A pull knob is bolted through the edge tube of a guard gate. The tube's walls are thin and would cave in when the knob is tightened, so something must carry the clamping force between knob and nut.

- The gate's tube is 25 x 25 mm with 1.5 mm walls, and has a 12 mm hole straight through both.
- The knob has an M8 stud and a flat shoulder 16 mm across, which sits on the outer face. A flange nut, 17 mm across, sits on the opposite face.
- Tightening gives about 3 kN in the stud.
- Indoor use with oil mist; the part can't be painted once it is in place.
- Twelve a year.

The sleeve must be exactly as long as the tube is wide, 25 mm, so that shoulder and nut meet sleeve and tube together. Between an 8 mm stud and a 12 mm hole there are only 2 mm a side. Precision tube of 11 x 1.2 mm fits there, with a bore of 8.6 mm: it drops over the stud and into the hole without any machining.

Its section is 37 mm², so 3 kN gives 81 MPa, well under the 235 MPa yield of mild steel. The tube is sawn square, tumbled to take off the burrs that would hold it off its seats, and zinc-plated inside and out.

The part in OpenSCAD (millimetres):

```openscad
// Sleeve 25. It takes a bolt's pull off the tubes' thin walls.

$fn = 96;

sleeve_d = 11;
sleeve_wall = 1.2;
length = 25;

eps = 0.01;

// A ring that stands on z = 0.
module ring(bore, outside, height) {
    difference() {
        cylinder(d = outside, h = height);
        translate([0, 0, -eps])
            cylinder(d = bore, h = height + 2 * eps);
    }
}

ring(sleeve_d - 2 * sleeve_wall, sleeve_d, length);
```
